Under a robot's deck, a gearmotor turns the arm's turret through a pinion. This part holds the motor. Datum: turret axis at x = y = 0, and the motor's mounting face at z = 0, in mm.

- Motor below, axis at (100.5, 0): a 49.96 pilot that rises 12, and M10 threads at (56.8, −3.8), (144.2, 3.8), (82, −39.8) and (119, 39.8).
- Four posts hang from the turret's base plate, which is bolted on the deck over an opening, at (72, ±124) and (124, ±72). They are 35.96 in diameter, end at z = 10, and pass an M10 screw each.
- The turret gear, 78 in radius, turns above z = 14. The pinion starts at z = 13.
- The gears' centre distance must hold to about 0.1.
- Peak tooth force: 9.3 kN, at z = 27.5.
- The assembled drive is lowered through the deck's opening, which reaches x = 159 and y = ±147.
- Dry, inside the hull. 30 a year.

What matters here is the gears' centre distance. Screws in 11 mm clearance holes could let the motor wander by half a millimetre, so they don't locate it. Each post enters a 36 mm recess, 2 mm deep, and the motor's pilot sits in a 50 mm bore, both with 0.04 mm of play.

The plate is 12 mm aluminium 6061-T6, cut by laser. Pilot bore and recesses are then milled, the holes drilled, and the plate anodised. At 12 mm it is as thick as the pilot is long, and stays 2 mm under the turning gear. One motor screw lies below that gear, so all four are countersunk flush; about 6 mm of metal remains under each cone.

The outline is symmetrical and ends at x = 158 and y = ±146, just inside the opening. It spreads from the motor to the four posts, with corners of 22 mm radius beside them, so the tooth force reaches all four.

The part in build123d (millimetres):

```python
"""Slewing motor plate."""

import math
from build123d import *

CLEAR = {3: 3.4, 4: 4.5, 5: 5.5, 6: 6.6, 8: 9, 10: 11, 12: 13.5}  # ISO 273
SUNK_HEAD = 2.24  # ISO 10642, times the thread
RECESS = 2
SLEW_MODULE = 3
SLEW_TEETH = 50
PINION_TEETH = 17
SLEW_PINION = (SLEW_MODULE * (SLEW_TEETH + PINION_TEETH) / 2, 0)
POST_D = 36
POSTS = [(72, 124), (124, 72)]
MOTOR_PLATE_T = 12
SLEW_MOTOR_TURN = 125
OUTPUT_BOLT = (22, 38)
OUTPUT_PILOT = 50
CUT = Mode.SUBTRACT
ALONG = {"X": Vector(1, 0, 0), "Y": Vector(0, 1, 0), "Z": Vector(0, 0, 1)}
ACROSS = {"X": Plane.YZ, "Y": Plane.XZ, "Z": Plane.XY}


def point(axis, spot, height):
    return ACROSS[axis].from_local_coords(tuple(spot)) + ALONG[axis] * height


def at(axis, spot, height, sign=1):
    """A place whose z points along the axis, or against it."""
    turn = {"X": (0, 90 * sign, 0), "Y": (-90 * sign, 0, 0), "Z": (90 - 90 * sign, 0, 0)}[axis]
    return Location(point(axis, spot, height), turn)


def polar(radius, angle, centre=(0, 0)):
    return centre[0] + radius * math.cos(math.radians(angle)), centre[1] + radius * math.sin(math.radians(angle))


def grid(us, vs):
    return [(u, v) for u in us for v in vs]


def both(size, centre=0):
    return centre - size, centre + size


def mirrored(half):
    """Corners of one side, and their mirror images about the first axis."""
    return [*half, *((c[0], -c[1], *c[2:]) for c in reversed(half))]


def outline(corners):
    """A sketch through corners (u, v) or (u, v, radius)."""
    spots, ends = [Vector(c[0], c[1]) for c in corners], []
    for k, corner in enumerate(corners):
        here = spots[k]
        if len(corner) < 3 or not corner[2]:
            ends.append((here, None, here))
            continue
        back, on = (spots[k - 1] - here).normalized(), (spots[(k + 1) % len(spots)] - here).normalized()
        half = math.acos(back.dot(on)) / 2
        reach, rise = corner[2] / math.tan(half), corner[2] / math.sin(half) - corner[2]
        ends.append((here + back * reach, here + (back + on).normalized() * rise, here + on * reach))
    with BuildSketch(mode=Mode.PRIVATE) as sketch:
        with BuildLine():
            for (start, middle, end), following in zip(ends, ends[1:] + ends[:1]):
                if middle is not None:
                    ThreePointArc(start, middle, end)
                if (following[0] - end).length > 1e-6:
                    Line(end, following[0])
        make_face()
    return sketch.sketch


def slab(sketch, axis, start, end, mode=Mode.ADD):
    """Extrudes a sketch along an axis."""
    placed = Pos(ALONG[axis] * min(start, end)) * (ACROSS[axis] * sketch)
    extrude(placed, amount=abs(end - start), dir=ALONG[axis], mode=mode)


def boss(diameter, axis, spots, start, end, mode=Mode.ADD):
    with Locations(*[at(axis, spot, (start + end) / 2) for spot in spots]):
        Cylinder(diameter / 2, abs(end - start), mode=mode)


def holes(diameter, axis, spots, start, end):
    boss(diameter, axis, spots, start, end, CUT)


def countersunk(thread, axis, spots, face, end):
    holes(CLEAR[thread], axis, spots, face, end)
    head, shank = SUNK_HEAD * thread / 2, CLEAR[thread] / 2
    with Locations(*[at(axis, spot, face, 1 if end > face else -1) for spot in spots]):
        Cone(head, shank, head - shank, align=(Align.CENTER, Align.CENTER, Align.MIN), mode=CUT)


def gearmotor_bolts(centre=(0, 0), turn=0):
    return [polar(math.hypot(u, v), turn + math.degrees(math.atan2(v, u)), centre) for u, v in grid(*map(both, OUTPUT_BOLT))]


x = SLEW_PINION[0]
with BuildPart() as plate:
    slab(outline(mirrored([(x - 59, 60, 40), (48, 146, 22), (86, 146, 22), (x + 57.5, 72, 22)])), "Z", 0, MOTOR_PLATE_T)
    holes(OUTPUT_PILOT, "Z", [SLEW_PINION], 0, MOTOR_PLATE_T)
    holes(CLEAR[10], "Z", mirrored(POSTS), 0, MOTOR_PLATE_T)
    holes(POST_D, "Z", mirrored(POSTS), MOTOR_PLATE_T - RECESS, MOTOR_PLATE_T)
    countersunk(10, "Z", gearmotor_bolts(SLEW_PINION, SLEW_MOTOR_TURN), MOTOR_PLATE_T, 0)

result = plate.part
```
